- 4,000 a year, for a small indoor robot base with four driven wheels.
- **Job:** hang one gearmotor, with the wheel on its shaft, under a flat deck.
- **Datum:** the motor's axis, where it meets the gearbox's front face.
- **Gearbox:** 37 mm across, 24 mm long, behind the datum. Six M3 threads on a 31 mm circle. A boss 12 mm across and 6 mm high stands 7 mm below the axis; some users will turn the motor over, which puts it 7 mm above.
- **Deck:** underside 26.5 mm above the axis. Four M3 screws with nuts, 30 mm across by 24 mm along the axis, centred 18 mm behind the datum.
- **Keep open:** four deck holes on a 15 mm square about that same centre, for M4 studs with nuts below. Also four spare M3 holes: one at the centre, two 30 mm apart and 2.5 mm behind it, and one 15 mm behind it and 2.5 mm to the right, seen from the wheel.
- **Floor:** 57 mm below the axis, or 43 mm with the motor turned over; keep 18 mm clear.
- **Load:** at worst 38 N upward, 61 mm in front of the datum.

Two faces at right angles, with holes in both, call for one bent sheet. I laser-cut it from 2 mm mild steel, bend it once with a 1.6 mm inside radius and paint it black.

At the first row of foot screws the load bends the foot with 38 N × 67 mm = 2.5 N m. Between two 3.5 mm holes, 33 mm of the 40 mm width is left, which gives 116 MPa against a yield of 235.

- **Upright:** rounded to R20 about the motor's axis, so it covers the gearbox face and ends 37 mm above the floor, or 23 mm with the motor turned over. A 12.4 mm slot takes the boss at either height.
- **Foot:** 42 mm long over the bend. Its underside clears the gearbox by 6 mm, enough for the nuts. Openings of 4.8 mm pass the M4 studs.
- **Screw holes:** 3.5 mm, which leaves room for paint. The foot's are drilled after bending, because the nearest edges lie under 3 mm from the bend and would be pulled oval.

The model, in FreeCAD:

```python
"""Bracket. The upright leg lies on z = 0 about the motor's axis; the foot runs to -z."""

import math

import FreeCAD as App
import Part
from FreeCAD import Vector

AXLE_OFFSET = 100  # from the deck's centre line out to the middle of the foot's four screws
BRACKET_AT = 120  # from the same line out to the bracket's outer face
FOOT_ACROSS, FOOT_ALONG = 30, 24  # the bracket's four screws; the deck has them both ways round
SPARE_ROW = (73.5, 97.5)  # a second place for the bracket, further in
POST_SQUARE = 15
BRACKET_W, BRACKET_T, BRACKET_BEND_R = 40, 2, 1.6  # takes the face of a 37 mm gearmotor
BRACKET_FOOT, BRACKET_CORNER_R = 42, 3  # length of the leg under the deck
BRACKET_DROP = 26.5  # from the deck's underside to the motor's axis
BOSS_SLOT_W, BRACKET_HOLE_D = 12.4, 3.5  # round the gearbox's boss and the M3 screws, with room for paint
SPARE_HOLE_D, SPARE_HOLES = 3, [(-9.7, 0), (9.7, 0), (0, 16.7)]
FOOT_POST_D = 4.8  # passes the M4 stud of a post, whose nut lies between foot and gearbox
SHAFT_DROP = 7
MOTOR_PCD = 31
MOTOR_SCREWS = 6
GEARBOX_AT = BRACKET_AT - BRACKET_T


def bracket_openings():
    """The upright leg's openings about the motor's axis: the face of a 37 mm gearbox, with its boss up or down."""
    r, d = BOSS_SLOT_W / 2, SHAFT_DROP
    slot = Part.Wire([
        Part.LineSegment(Vector(r, -d, 0), Vector(r, d, 0)).toShape(),
        Part.Arc(Vector(r, d, 0), Vector(0, d + r, 0), Vector(-r, d, 0)).toShape(),
        Part.LineSegment(Vector(-r, d, 0), Vector(-r, -d, 0)).toShape(),
        Part.Arc(Vector(-r, -d, 0), Vector(0, -d - r, 0), Vector(r, -d, 0)).toShape(),
    ])
    openings = [Part.Face(slot).extrude(Vector(0, 0, BRACKET_T))]
    for i in range(MOTOR_SCREWS):
        angle = 2 * math.pi * i / MOTOR_SCREWS
        centre = Vector(MOTOR_PCD / 2 * math.cos(angle), MOTOR_PCD / 2 * math.sin(angle), 0)
        openings.append(Part.makeCylinder(BRACKET_HOLE_D / 2, BRACKET_T, centre))
    for x, y in SPARE_HOLES:
        openings.append(Part.makeCylinder(SPARE_HOLE_D / 2, BRACKET_T, Vector(x, y, 0)))
    return openings


def foot_openings():
    """They keep the deck's post holes and four of its spare M3 holes open. About the middle of the four screws, y away from the bend."""
    a, spare = FOOT_ACROSS / 2, AXLE_OFFSET - SPARE_ROW[1]
    openings = []
    for x in (-POST_SQUARE / 2, POST_SQUARE / 2):
        for y in (-POST_SQUARE / 2, POST_SQUARE / 2):
            openings.append(Part.makeCylinder(FOOT_POST_D / 2, BRACKET_T, Vector(x, y, -BRACKET_T)))
    for x, y in [(0, 0), (-a, spare), (a, spare), (spare, a)]:
        openings.append(Part.makeCylinder(BRACKET_HOLE_D / 2, BRACKET_T, Vector(x, y, -BRACKET_T)))
    return openings


outer_r, openings, through_foot = BRACKET_BEND_R + BRACKET_T, bracket_openings(), foot_openings()
foot = App.Placement(Vector(0, BRACKET_DROP, AXLE_OFFSET - GEARBOX_AT), App.Rotation(Vector(1, 0, 0), -90))

# side profile, with both radii of the bend about one centre
x0 = -BRACKET_W / 2
bend_y, bend_z = BRACKET_DROP - outer_r, BRACKET_T - outer_r
foot_end = BRACKET_T - BRACKET_FOOT
c45 = math.sqrt(0.5)
p1 = Vector(x0, 0, 0)
p2 = Vector(x0, bend_y, 0)
p3 = Vector(x0, BRACKET_DROP - BRACKET_T, bend_z)
p4 = Vector(x0, BRACKET_DROP - BRACKET_T, foot_end)
p5 = Vector(x0, BRACKET_DROP, foot_end)
p6 = Vector(x0, BRACKET_DROP, bend_z)
p7 = Vector(x0, bend_y, BRACKET_T)
p8 = Vector(x0, 0, BRACKET_T)
inner_mid = Vector(x0, bend_y + BRACKET_BEND_R * c45, bend_z + BRACKET_BEND_R * c45)
outer_mid = Vector(x0, bend_y + outer_r * c45, bend_z + outer_r * c45)
side = Part.Wire([
    Part.LineSegment(p1, p2).toShape(),
    Part.Arc(p2, inner_mid, p3).toShape(),
    Part.LineSegment(p3, p4).toShape(),
    Part.LineSegment(p4, p5).toShape(),
    Part.LineSegment(p5, p6).toShape(),
    Part.Arc(p6, outer_mid, p7).toShape(),
    Part.LineSegment(p7, p8).toShape(),
    Part.LineSegment(p8, p1).toShape(),
])
bracket = Part.Face(side).extrude(Vector(BRACKET_W, 0, 0))

# the foot's two free corners
corners = [e for e in bracket.Edges
           if abs(e.CenterOfMass.z - foot_end) < 0.01 and abs(e.CenterOfMass.x) > BRACKET_W / 2 - 0.01]
bracket = bracket.makeFillet(BRACKET_CORNER_R, corners)

# the upright leg's round end, on the -y side
round_end = Part.makeCylinder(BRACKET_W / 2, BRACKET_T, Vector(0, 0, 0), Vector(0, 0, 1), 180)
round_end.rotate(Vector(0, 0, 0), Vector(0, 0, 1), 180)
bracket = bracket.fuse(round_end).removeSplitter()

for x in (-FOOT_ACROSS / 2, FOOT_ACROSS / 2):
    for y in (-FOOT_ALONG / 2, FOOT_ALONG / 2):
        through_foot.append(Part.makeCylinder(BRACKET_HOLE_D / 2, BRACKET_T, Vector(x, y, -BRACKET_T)))
bracket = bracket.cut(openings + [s.transformed(foot.toMatrix()) for s in through_foot])

result = bracket
Part.show(result)
```
